- Blue see-through face of a toy robot. It must glow evenly and hide what is inside the head.
- Datum: centre of the round helmet, whose wall runs from 29.2 to 31 mm radius.
- Window in that wall, seen from the front, as half outline (sideways, up) in mm: (0, −17), (13, −14.9), (19.5, −12.3), corner (24.2, −9.4), (27, −3.8), (28, 2.5), (25.2, 10.2), (21.2, 14.6), corner (16.7, 17.7), corner (10, 13.3), then level to the middle. This holds 3 mm in front of the centre; from there the window's sides close in by 0.7° toward the front.
- The helmet's front is open from behind during assembly.
- Lamp: one diffused white 5 mm lamp facing forward, its tip 6.6 mm in front of the centre.
- It must not come out forward, and must survive drops from a table without splintering.
- 200,000 a year.

Clear, tough and mouldable points to polycarbonate, tinted blue. The visor is part of a sphere about the helmet's centre, with an outer radius of 30.7 mm and a 1.8 mm wall. The lamp sits near that centre, so all parts of the visor are at a similar distance from it.

A smooth inside would show the lamp as one bright dot, and the works behind it. So the inside has a lattice of small pyramids, 2.4 mm apart and 0.45 mm high, which scatter light both ways. Their tips lean along the mould's opening direction, so every facet comes free. The outside stays glossy.

The lattice leaves out the tabs and the cells next to them. Left smooth, these patches of about 17 × 5 mm above and 14 × 4 mm below, a tenth of the window, would not hide the inside: someone who looks down at about 25° would see the bare lamp through the upper one. At each side a bevelled strip, up to 3 mm wide, lies beyond the lattice too; smooth, it would show the lamp to someone who looks from about 60° aside. And between the pyramids run lanes about 0.7 mm wide, half of the lattice's area, which would show the inside too if they were smooth. So the mould's core has a matt, spark-eroded face (Ra about 3 µm) over both patches, both strips, the rim round the lattice and the lanes in it, which blurs the lamp and the works. In polycarbonate such a face needs about 2° of draft, and all of these have more than 25°. Only the tabs' edges, 1 to 2 mm high, run straight along the mould's opening direction; they stay polished, so that they don't drag.

It goes in from behind, with 0.1 mm round it. Two tabs, 16 mm wide above and 12 mm below, lie behind the helmet's wall and stop it from coming out forward. Inward only cement holds it. At the sides the sphere would end in thin edges, and a bevel blunts them.

The part in FreeCAD (millimetres):

```python
"""Visor. The helmet's centre is at (0, 0, 197), and the face looks toward -y. It goes in from behind. It is glossy outside; the prisms on its inside spread the lamp's light and hide the works."""

import math
import FreeCAD as App
import Part
from FreeCAD import Vector

SHARP = "corner"  # marks a corner of an outline; the curve runs smoothly through its other points
WALL = 1.8
DRAFT = 0.7  # sides of the window
SEAT_GAP = 0.1  # under and round a trim piece
OUTSIDE = 45  # a depth that clears every shell
HEAD_Z = 197
HEAD_R = 31
VISOR_R = 30.7
VISOR = ((0, 180), (13, 182.1), (19.5, 184.7), (24.2, 187.6, SHARP), (27, 193.2), (28, 199.5), (25.2, 207.2), (21.2, 211.6), (16.7, 214.7, SHARP), (10, 210.3, SHARP))
VISOR_BEVEL, VISOR_TABS = (48.6, -15.3, 37), ((-8, 8, 207, 212.5), (-6, 6, 178.4, 183))  # behind the window
VISOR_PRISM = (2.4, 0.45)


def sin(degrees):
    return math.sin(math.radians(degrees))


def cos(degrees):
    return math.cos(math.radians(degrees))


def tan(degrees):
    return math.tan(math.radians(degrees))


def ball(radius):
    """The front half of the helmet's sphere."""
    return Part.makeSphere(radius, Vector(0, 0, HEAD_Z), Vector(0, -1, 0), 0, 90, 360)


def flipped(points):
    return tuple((-p[0], *p[1:]) for p in points)


def both_sides(half):
    """A whole outline from its half."""
    return (*half, *flipped([p for p in half[::-1] if p[0]]))


def outline(points, depth, grow):
    """A closed wire through points, grown all round."""
    flat, count = [Vector(p[0], p[1], 0) for p in points], len(points)
    sense = math.copysign(1, sum(a.cross(b).z for a, b in zip(flat, flat[1:] + flat[:1])))
    placed = []
    for k, p in enumerate(flat):
        come = (p - flat[k - 1]).normalize()
        go = (flat[(k + 1) % count] - p).normalize()
        out = sense * grow / (1 + come.dot(go))
        placed.append(Vector(p.x + (come.y + go.y) * out, depth, p.y - (come.x + go.x) * out))
    sharp = [k for k, p in enumerate(points) if len(p) > 2]
    edges = []
    for a, b in zip(sharp, [*sharp[1:], sharp[0] + count]):
        run = [placed[k % count] for k in range(a, b + 1)]
        if len(run) > 2:
            curve = Part.BSplineCurve()
            curve.interpolate(run)
        else:
            curve = Part.LineSegment(*run)
        edges.append(curve.toShape())
    return Part.Wire(edges)


def inner_prism(centre, radius, rim, high, pull):
    """A pyramid on the inside of a sphere, whose corners lie in the directions rim. Its tip leans along the core's pull, so that every facet draws."""
    middle = sum(rim, Vector()).normalize()
    base = [centre + way * ((radius + 0.15) / way.dot(middle)) for way in rim]
    tip = centre + middle * radius + pull * (high / abs(middle.dot(pull)))
    faces = [Part.Face(Part.makePolygon(base + base[:1]))]
    for a, b in zip(base, base[1:] + base[:1]):
        faces.append(Part.Face(Part.makePolygon([a, b, tip, a])))
    return Part.Solid(Part.Shell(faces))


def visor_window(grow=0):
    start, end = -3, -OUTSIDE
    first = outline(both_sides(VISOR), start, grow)
    last = outline(both_sides(VISOR), end, grow - abs(end - start) * tan(DRAFT))
    return Part.makeLoft([first, last], True, True)


def visor_bevel():
    """A cone that blunts the visor's back edge."""
    d, y, angle = VISOR_BEVEL
    cone = Part.makeCone(d / 2, d / 2 - y * tan(angle), -y, Vector(0, y, HEAD_Z), Vector(0, 1, 0))
    return cone.rotated(Vector(0, 0, HEAD_Z), Vector(0, 1, 0), 90)  # keeps the cone's seam clear of the visor


def visor_prisms(radius):
    """A lattice of diamonds, as far as the window reaches; it keeps clear of the tabs."""
    pitch, high = VISOR_PRISM
    step, centre = math.degrees(pitch / math.sqrt(2) / radius), Vector(0, 0, HEAD_Z)
    window = Part.Face(outline(both_sides(VISOR), 0, -0.4))

    def way(u, v):
        return Vector(sin(u * step) * cos(v * step), -cos(u * step) * cos(v * step), sin(v * step))

    def free(p):
        if p.y >= VISOR_BEVEL[1] + 2 or not window.isInside(Vector(p.x, 0, p.z), 1e-6, True):
            return False
        return not any(u0 - 0.2 < p.x < u1 + 0.2 and v0 - 0.2 < p.z < v1 + 0.2 for u0, u1, v0, v1 in VISOR_TABS)

    cells = [[way(u + du, v + dv) for du, dv in ((0.96, 0), (0, 0.96), (-0.96, 0), (0, -0.96))] for u in range(-20, 21) for v in range(-12, 13) if (u + v) % 2 == 0]
    return [inner_prism(centre, radius, rim, high, Vector(0, 1, 0)) for rim in cells if all(free(centre + corner * radius) for corner in rim)]


seat = HEAD_R - WALL - SEAT_GAP
visor = ball(VISOR_R).common(visor_window(-SEAT_GAP))
visor = visor.cut(ball(seat - 0.2))
visor = visor.cut(visor_bevel())
for u0, u1, v0, v1 in VISOR_TABS:
    tab = Part.makeBox(u1 - u0, OUTSIDE - 10, v1 - v0, Vector(u0, -OUTSIDE, v0))
    visor = visor.fuse(tab.common(ball(seat)).cut(ball(seat - 1.4)))
visor = visor.multiFuse(visor_prisms(seat - 0.2))  # round and between these the inside is matt, spark-eroded to Ra 3 µm, but for the tabs' edges

result = visor.removeSplitter()
Part.show(result)
```
